- Turns with a robot's left shoulder reducer and pushes the upper arm through a parallel rod.
- Datum: shoulder axis; y is measured left from the arm's middle plane.
- Reducer: output face at y 130, spigot 110 × 5, eighteen M12 threads on a 165 circle.
- A ball bearing in the lower arm, 200 bore, y 70 to 94, runs on this part.
- Rod: eye 116 across and 60 wide, centred at y 0, 380 behind the axis. Its 50 mm pin, with a 60 × 5 head, spans y −70 to 70.
- Travel −20° to 120°, counted from the crank level with its fork behind the axis; plus lifts the fork. Dampers 169 ahead of the axis at y 118, with faces 56 above and below it, must be met 1° beyond each end. A third damper, on the lower arm's back at y −53 and 340 from the axis, meets the fork's right cheek when crank and lower arm close to about 24.4°.
- Room beside the hub: y 94 to 148, but only to 135 within 135 mm of the axis, where the reducer's case stands. With the crank level or lower, its fork passes a motor that stands at y 72.
- Peak 4,500 N m; the rod then pulls up to 28 kN, at 25° to the crank.
- 1,000 a year.

The rod pulls in the arm's middle plane, but the reducer sits 130 mm to the left, so the crank has to step sideways. A casting makes hub, arm, cross web and fork in one piece. I choose ductile iron, sand-cast, then bored.

Sideways bending sizes the arm. At its worst angle the rod pulls 25 kN along the crank, 115 mm out of the arm's plane: 2.9 kN m. The arm is 34 mm thick and about 134 mm deep beside the web, which gives 113 MPa. Bending in its own plane adds 26, and the twist about 31 in shear. Common grades of ductile iron yield at 250 MPa or more. Together the three make 149 MPa, and they peak where the web meets the arm on the hub's side. By the handbook's curves for a stepped bar in bending, an inside corner of 1 mm there would nearly treble that, to about 430 MPa. So I give the corner a radius of 10 mm, which raises it about 1.4 times, to 209 MPa. The radius runs out along the web's top and underside, before it reaches the arm's rounded edge.

The hub is 256 mm across. Its turned journal carries the lower arm's bearing, and eighteen screws pass through it to the reducer. The fork's cheeks leave 72 mm for the 60 mm eye and are bored in line for the pin. Two lugs on the hub reach the dampers at −21° and 121°.

The model, in build123d:

```python
"""Crank."""

import math
from functools import cache
from typing import NamedTuple
from build123d import *

CRANK = 380
RANGE_3 = (-20, 120)
STOCK, DRAFT, LEAD_IN = 4, 1.5, 0.8
SLIP = 0.04
OUTER_RING_PRESS = 0.04
INNER_RING_PRESS = 0.02
PITCH = {3: 0.5, 4: 0.7, 5: 0.8, 6: 1, 8: 1.25, 10: 1.5, 12: 1.75, 16: 2, 20: 2.5, 24: 3}
CLEARANCE = {4: 4.5, 5: 5.5, 6: 6.6, 8: 9, 10: 11, 12: 13.5, 16: 17.5, 20: 22}


class Ring(NamedTuple):
    """A bearing, seal or lock nut, by its catalogue sizes."""

    bore: float
    outside: float
    width: float

    @property
    def seat(self):
        return self.outside - OUTER_RING_PRESS

    @property
    def journal(self):
        return self.bore + INNER_RING_PRESS


class Pattern(NamedTuple):
    """Screws on a circle."""

    circle: float
    count: int
    thread: int
    first: float = 0

    @property
    def spots(self):
        return [polar(self.circle / 2, self.first + 360 * k / self.count) for k in range(self.count)]


class Reducer(NamedTuple):
    """A two-stage cycloidal reducer; z = 0 is its output face, and the input lies toward +z."""

    case: tuple  # outside of the case: (r, z) from the output side
    case_screws: Pattern
    seat: float  # height of the face by which the case is bolted
    spigot: float
    output_screws: Pattern
    bearing: Ring
    disc: float  # thickness
    pin_circle: float
    pins: int
    pin: float
    throw: float
    eccentric: float
    post: float
    bore: float
    module: float
    input_teeth: int
    spur_teeth: int

    @property
    def ratio(self):
        return 1 + self.pins * self.spur_teeth / self.input_teeth

    @property
    def pilot(self):
        """The bore that takes the case's input end."""
        return round(2 * self.case[-2][0])

    @property
    def cranks(self):
        return [polar(self.module * (self.input_teeth + self.spur_teeth) / 2, a) for a in (0, 120, 240)]

    @property
    def disc_levels(self):
        return [SEAL_LAND + self.bearing.width + DISC_GAP + k * (self.disc + DISC_GAP) for k in (0, 1)]

    @property
    def bearing_levels(self):
        return [SEAL_LAND, self.disc_levels[1] + self.disc + DISC_GAP]

    @property
    def length(self):
        return self.bearing_levels[1] + self.bearing.width + DISC_GAP

    @property
    def gear_level(self):
        return self.length + 3


class Seat(NamedTuple):
    """A machined face with its bore. The plane lies in the face and looks out of it."""

    plane: Plane
    face: float  # diameter that is faced
    steps: tuple = ()  # (diameter, depth), the widest first
    cored: float = 0  # diameter of the cast hole
    stock: float = STOCK


class Holes(NamedTuple):
    """Drilled holes; tapped ones give the thread and its depth."""

    plane: Plane
    spots: list
    d: float
    depth: float
    tapped: bool = False
    through: bool = False


def polar(radius, angle):
    return radius * math.cos(math.radians(angle)), radius * math.sin(math.radians(angle))


SEAL_LAND = 14
DISC_GAP = 2
SHOULDER_REDUCER = Reducer(((134, 5), (135, 6), (135, 70), (160 - SLIP / 2, 70), (160 - SLIP / 2, 100), (135, 100), (135, 111), (134, 112)), Pattern(294, 16, 10, 11.25), 70,
                           110, Pattern(165, 18, 12, 10), Ring(200, 246, 22), 23, 236, 40, 10, 2, 40, 44, 36, 1.25, 18, 81)
CRANK_BEARING = Ring(200, 250, 24)
FORK_EYE = 116
FORK_GAP = 36
FORK_SIDE = 70
FORK_PIN = 50
FORK_FLANGE = (60, 5)
OUTPUT_SIDE = 130
LEFT_LEG = (60, 94)
OVERRUN = 1  # degrees from the end of a range to its damper
CRANK_HUB, CRANK_HUB_INSIDE, CRANK_SHOULDER, CRANK_ARM_SIDES = 256, 97, 212, (98, 132)
CRANK_LUG, CRANK_LUG_SIDES = [(100, 56), (184, 56, 6), (152, 108, 14), (30, 118)], (99, 129)  # as it meets the upper damper; its mirror image meets the lower one
CRANK_PLATE = [(-CRANK, 0, 57), (-196, -30, 42)]  # circles
CRANK_WEB = [(-206, -6, 16), (-212, -44, 22), (-178, -44, 20), (-178, -10, 16)]
CRANK_ROOT, ROOT_RADIUS = [(-174, -44, 15), (-174, -10, 11)], 10  # circles, just inside the web's hub side; the radius between web and arm
CRANK_ARM = [(-204, -26, 44), (0, 0, 122), (-215, 165, -128)]  # circles


def side(y, way=-1, at=(0, 0)):
    """The plane at y through the point at = (x, z); it looks right (-1) or left (1)."""
    return Plane((at[0], y, at[1]), x_dir=(1, 0, 0), z_dir=(0, way, 0))


def belt(circles):
    """The outline that runs anticlockwise round circles (u, v, r), like a belt; a negative r is a hollow."""
    normals = [math.atan2(b[1] - a[1], b[0] - a[0]) - math.acos((a[2] - b[2]) / math.dist(a[:2], b[:2])) for a, b in zip(circles, circles[1:] + circles[:1])]
    rim = lambda circle, angle: Vector(circle[0] + circle[2] * math.cos(angle), circle[1] + circle[2] * math.sin(angle))
    edges = []
    for k, circle in enumerate(circles):
        before, after = normals[k - 1], normals[k]
        if circle[2]:
            turn = (after - before) % math.tau - math.tau * (circle[2] < 0)
            edges.append(Edge.make_three_point_arc(rim(circle, before), rim(circle, before + turn / 2), rim(circle, after)))
        edges.append(Edge.make_line(rim(circle, after), rim(circles[(k + 1) % len(circles)], after)))
    return Face(Wire(edges))


def outline(points):
    """The outline through corners (u, v) or (u, v, radius)."""
    points = [p for k, p in enumerate(points) if p[:2] != points[k - 1][:2]]
    if sum(a[0] * b[1] - b[0] * a[1] for a, b in zip(points, points[1:] + points[:1])) < 0:
        points = points[::-1]
    circles = []
    for before, corner, after in zip(points[-1:] + points, points, points[1:] + points[:1]):
        centre, radius = Vector(corner[:2]), corner[2] if len(corner) > 2 else 0
        if radius:
            a, b = (Vector(before[:2]) - centre).normalized(), (Vector(after[:2]) - centre).normalized()
            centre += (a + b).normalized() * (radius / math.sin(math.radians(a.get_angle(b)) / 2))
            radius = math.copysign(radius, b.cross(a).Z)
        circles.append((centre.X, centre.Y, radius))
    return belt(circles)


def turned(profile, plane=Plane.XY):
    """A profile of corners (r, z) revolved about the plane's axis."""
    with BuildPart() as body:
        revolve(Plane(plane.origin, plane.x_dir, -plane.y_dir) * outline(profile), Axis(plane.origin, plane.z_dir))
    return body.part


def drawn(shape, plane, ahead, behind=0, edge=0, draft=DRAFT):
    """An outline drawn out of its parting plane, to one side or both, with draft and rounded edges."""
    with BuildPart() as body:
        extrude(plane * shape, ahead, taper=draft)
        if behind:
            add(Solid.extrude_taper(plane * shape, plane.z_dir * behind, draft).mirror(plane))
        if edge:
            ends = body.faces().filter_by(plane).sort_by(Axis(plane.origin, plane.z_dir))
            fillet([*ends[-1].edges(), *(ends[0].edges() if behind else [])], edge)
    return body.part


def slab(shape, y0, y1, edge=0, parting=None):
    """A side outline (x, z), cast from y0 to y1."""
    parting = (y0 + y1) / 2 if parting is None else parting
    return drawn(shape, side(parting), parting - y0, y1 - parting, edge)


def boss(diameter, at, y0, y1, edge=5, parting=None):
    """A round boss across the arm's plane, cast from y0 to y1."""
    parting = (y0 + y1) / 2 if parting is None else parting
    ends = [diameter / 2 - abs(y - parting) * math.tan(math.radians(DRAFT)) for y in (y0, y1)]
    return turned([(0, y0), (ends[0], y0, edge), (diameter / 2, parting), (ends[1], y1, edge), (0, y1)], side(0, 1, at))


def pin(diameter, plane, low, high):
    return Solid.make_cylinder(diameter / 2, high - low, plane.offset(low))


def tap_drill(thread):
    return round((thread - PITCH[thread]) * 10 - 0.01) / 10 if thread != 8 else 6.8


def machined(features):
    """What the cutters take from a casting."""
    cuts = []
    for feature in features:
        if isinstance(feature, Seat):
            if feature.face:
                cuts.append(pin(feature.face, feature.plane, 0, feature.stock + 1))
            if feature.steps:
                mouth, top = feature.steps[0][0] / 2, 0
                profile = [(0, 1), (mouth + LEAD_IN + 1, 1), (mouth, -LEAD_IN)]
                for k, (diameter, depth) in enumerate(feature.steps):
                    profile += [(diameter / 2, -top), (diameter / 2, -depth)][k == 0:]
                    top = depth
                cuts.append(turned([*profile, (0, -top)], feature.plane))
        else:
            radius, depth = feature.d / 2, feature.depth
            profile = [(0, 2), (radius, 2), (radius, -depth), (0, -depth)]
            if feature.tapped and not feature.through:
                core, floor = tap_drill(feature.d) / 2, -depth - 3 * PITCH[feature.d]
                profile[-1:] = [(core, -depth), (core, floor), (0, floor - core * math.tan(math.radians(20)))]
            hole = turned(profile)
            cuts += [feature.plane.location * Pos(spot) * hole for spot in feature.spots]
    return cuts


def cut(solids):
    """Takes solids from the part that is being built; those that overlap each other go one by one."""
    batch = []
    for solid in [*solids, None]:
        if batch and (solid is None or any(solid.bounding_box(optimal=False).overlaps(other.bounding_box(optimal=False)) for other in batch)):
            add(batch, mode=Mode.SUBTRACT)
            batch = []
        batch.append(solid)


def stop_lug(points, angle, sides, parting):
    """A lug on a hub of the shoulder, which meets its damper when the axis stands at angle."""
    return Rot(0, -angle, 0) * slab(outline(points), *sides, 5, parting)


TAIL = (-CRANK, 0)


def fork_seats(at):
    """The line-bored ears that take the parallel rod's pin."""
    through = (FORK_PIN, FORK_SIDE - FORK_GAP + 1)
    return {"right ear": Seat(side(-FORK_SIDE, -1, at), FORK_EYE + 4, ((FORK_FLANGE[0] + 1, FORK_FLANGE[1]), through), FORK_PIN - 2 * STOCK, 3),
            "left ear": Seat(side(FORK_SIDE, 1, at), FORK_EYE + 4, (through,), FORK_PIN - 2 * STOCK, 3)}


CRANK_JOURNAL_END = LEFT_LEG[1] - CRANK_BEARING.width
CRANK_PARTING = (CRANK_HUB_INSIDE + OUTPUT_SIDE) / 2


@cache
def crank_skin():
    hub, journal = CRANK_HUB / 2, CRANK_BEARING.bore / 2 + STOCK
    with BuildPart() as skin:
        add(turned([(0, CRANK_JOURNAL_END - STOCK), (journal + 2, CRANK_JOURNAL_END - STOCK), (journal + 3, CRANK_HUB_INSIDE), (hub - 0.5, CRANK_HUB_INSIDE, 3), (hub, CRANK_PARTING),
                    (hub - 0.5, OUTPUT_SIDE + STOCK, 3), (0, OUTPUT_SIDE + STOCK)], side(0, 1)))
        add(slab(belt(CRANK_ARM), *CRANK_ARM_SIDES, 8, CRANK_PARTING))
        extrude(side(CRANK_PARTING) * belt(CRANK_ROOT), 30)  # the web covers it, but for the radius at its root
        fillet(skin.edges(Select.NEW), ROOT_RADIUS)
        add([stop_lug([(u, way * v, *r) for u, v, *r in CRANK_LUG], end + way * OVERRUN, CRANK_LUG_SIDES, CRANK_PARTING) for way, end in zip((-1, 1), RANGE_3)])
        add([slab(belt(CRANK_PLATE), FORK_GAP, FORK_SIDE - 2, 8), slab(belt(CRANK_PLATE), -FORK_SIDE + 2, -FORK_GAP, 8)])
        add(slab(belt(CRANK_WEB), -FORK_SIDE + 12, CRANK_PARTING + 4, 6, 60))
        add([boss(FORK_EYE - 30, TAIL, FORK_GAP + 6, FORK_SIDE + 3, 2), boss(FORK_EYE - 30, TAIL, -FORK_SIDE - 3, -FORK_GAP - 6, 2)])
    return skin.part


CRANK_CUTS = {
    "reducer seat": Seat(side(OUTPUT_SIDE, 1), CRANK_HUB + 4, ((SHOULDER_REDUCER.spigot, 8),), SHOULDER_REDUCER.spigot - 2 * STOCK),
    "screw seat": Seat(side(CRANK_JOURNAL_END), CRANK_SHOULDER + 6),
    "holes": Holes(side(OUTPUT_SIDE, 1), SHOULDER_REDUCER.output_screws.spots, CLEARANCE[12], OUTPUT_SIDE - CRANK_JOURNAL_END + 1, through=True),
    **fork_seats(TAIL),
}

journal = CRANK_BEARING.journal / 2
with BuildPart() as crank:
    add(crank_skin())
    cut([pin(CRANK_CUTS["reducer seat"].cored, side(0, 1), 60, 140), *machined(CRANK_CUTS.values())])
    add(turned([(journal, 1), (journal + 12, 1), (journal + 12, -CRANK_BEARING.width), (journal, -CRANK_BEARING.width)], side(CRANK_JOURNAL_END)), mode=Mode.SUBTRACT)

result = crank.part
```
